- One at each end of a lift's head shaft, on the outside of a robot column's walls. One of the two also carries the gearbox.
- Datum: the wall's outer face, on the shaft's axis.
- Wall: 10 thick, bore 110.6, four M10 threads at 0° and 90° on a 140 circle.
- Ball bearing 45 × 85 × 19, sealed. Its inner end lies 9 inside the datum. The outer ring must slide, with 2 behind it for shims.
- Gearbox: seats 20 outside the datum; pilot 72 across and 4 long; four M10 screws at 45° on a 140 circle; its hollow shaft is 54 across outside.
- Loads: 5.6 kN radial; 520 N m peak reaction from the gearbox.
- Dusty hall. 300 a year.

The bearing must sit square to the wall, so its seat is turned from S235 in one chucking with the spigot and the flange's face. At 300 a year, bar and a lathe need no pattern or die.

The spigot is 110 across and 9 long. It sinks the bearing into the wall and leaves 12.5 of metal round the ring. The 85 mm seat is 21 deep: 19 for the bearing, 2 for shims. Behind it the bore narrows to 72, which stops the shims and also centres the gearbox.

The flange is 170 × 20. Wall screws sink 10 into it, so their heads end flush with the gearbox's seat, with 10 of metal left beneath. The gearbox's four M10 threads lie between them on the same circle. At 520 N m each takes 520 / (4 × 0.07) = 1.9 kN. The other end of the shaft gets the same part, its threads unused.

CAD program (build123d, mm):

```python
"""Head housing."""

import math
from collections import namedtuple
from build123d import *

X = (1, 0, 0)
Y = (0, 1, 0)
Z = (0, 0, 1)
NZ = (0, 0, -1)
DOWN = (Align.CENTER, Align.CENTER, Align.MAX)
PITCH = {5: 0.8, 6: 1, 8: 1.25, 10: 1.5, 12: 1.75, 16: 2}  # ISO 261, coarse
CLEAR = {5: 5.5, 6: 6.6, 8: 9, 10: 11, 12: 13.5, 16: 17.5}  # ISO 273, medium
SINK = {5: 10, 6: 11, 8: 15, 10: 18, 12: 20, 16: 26}  # DIN 974 counterbores
BALL = {"6204": (20, 47, 14), "6205": (25, 52, 15), "6209": (45, 85, 19)}  # ISO 15: bore, outside, width
LEAD = 0.5  # lead-in chamfer
SEAT_PLAY = 0.015
HEAD_STUB_D = 40
Housing = namedtuple("Housing", "d thick spigot inset sunk bearing bore screw pcd sink")
HEAD_HOUSING = Housing(170, 20, 110, 9, 0, "6209", 72, 10, 140, 10)
BEARING_ROOM = 2
Servo = namedtuple("Servo", "flange pilot shaft stub pcd screw length")
LIFT_SERVO = Servo(130, 110, 22, 55, 145, 8, 230)
Gearbox = namedtuple("Gearbox", "d drop width neck reach pilot bore pcd screw servo sink offset start", defaults=(6, 0, 45))
LIFT_BOX = Gearbox(170, 30, 130, 124, 290, HEAD_HOUSING.bore, HEAD_STUB_D, 140, 10, LIFT_SERVO)


def polar(r, angle, z=None):
    point = (r * math.cos(math.radians(angle)), r * math.sin(math.radians(angle)))
    return point if z is None else (*point, z)


def ring(pcd, count, z=None, start=0):
    return [polar(pcd / 2, start + 360 * k / count, z) for k in range(count)]


def at(x, y, z, up=Z, right=None):
    """The place whose z points along up and whose x points along right."""
    return Plane((x, y, z), right or (Y if abs(up[0]) > 0.99 else X if abs(up[2]) > 0.99 or not up[0] else Z), up).location


Holes = namedtuple("Holes", "kind d points depth way blind sink pitch", defaults=(NZ, False, None, None))


def clear(screw, points, depth, way=NZ, sink=0):
    return Holes("plain", CLEAR[screw], points, depth, way, sink=(SINK[screw], sink) if sink else None)


def tapped(screw, points, depth, way=NZ, blind=False, pitch=None):
    return Holes("tap", screw, points, depth, way, blind, pitch=pitch or PITCH[screw])


def core_size(row):
    """The drill of a row, and how deep its full diameter goes."""
    if row.kind == "tap":
        return round(row.d - row.pitch + 0.01, 1), row.depth + 3 * row.pitch * row.blind
    return round(row.d - 0.2 if row.d <= 13 else row.d - 0.5, 1) if row.kind == "ream" else row.d, row.depth


def drill(table):
    """Cuts a hole table into the piece that is being built."""
    for row in table:
        core, deep = core_size(row)
        with Locations(*[at(*p, tuple(-v for v in row.way)) for p in row.points]):
            Cylinder(row.d / 2, row.depth, align=DOWN, mode=Mode.SUBTRACT)
            if row.sink:
                Cylinder(row.sink[0] / 2, row.sink[1], align=DOWN, mode=Mode.SUBTRACT)
            if row.blind:
                Cylinder(core / 2, deep, align=DOWN, mode=Mode.SUBTRACT)
                with Locations((0, 0, -deep)):
                    Cone(0, core / 2, 0.3 * core, align=DOWN, mode=Mode.SUBTRACT)


def steps(*rows):
    """A turned outline (radius, z) from rows (diameter, from, to), with a lead-in on every outer corner."""
    points = []
    for k, (d, z0, z1) in enumerate(rows):
        low, high = k == 0 or rows[k - 1][0] < d, k == len(rows) - 1 or rows[k + 1][0] < d
        points += [(d / 2 - LEAD, z0), (d / 2, z0 + LEAD)] if low else [(d / 2, z0)]
        points += [(d / 2, z1 - LEAD), (d / 2 - LEAD, z1)] if high else [(d / 2, z1)]
    return points


def hollow(*rows):
    """The same for a stepped bore."""
    return [(-r, z) for r, z in steps(*[(-d, z0, z1) for d, z0, z1 in rows])]


def half_section(outside, inside=None):
    with BuildSketch(Plane.XZ) as section:
        with BuildLine():
            Polyline(*outside, *(inside or [(0, outside[0][1]), (0, outside[-1][1])])[::-1], close=True)
        make_face()
    return section.sketch


def housing_outside(h):
    return steps((h.spigot, -h.inset, 0), (h.d, 0, h.thick))


def housing_inside(h):
    floor = -h.inset + h.sunk + BALL[h.bearing][2] + BEARING_ROOM
    return hollow((BALL[h.bearing][1] + SEAT_PLAY, -h.inset, floor), (h.bore, floor, h.thick))  # H7 seat, in which the ball bearing slides


def housing_holes(h, box):
    return [clear(h.screw, ring(h.pcd, 4, h.thick), h.thick, sink=h.sink), tapped(box.screw, ring(box.pcd, 4, h.thick, box.start), h.thick)]


h = HEAD_HOUSING
box = LIFT_BOX

with BuildPart() as body:
    revolve(half_section(housing_outside(h), housing_inside(h)), Axis.Z)
    drill(housing_holes(h, box))

result = body.part
```
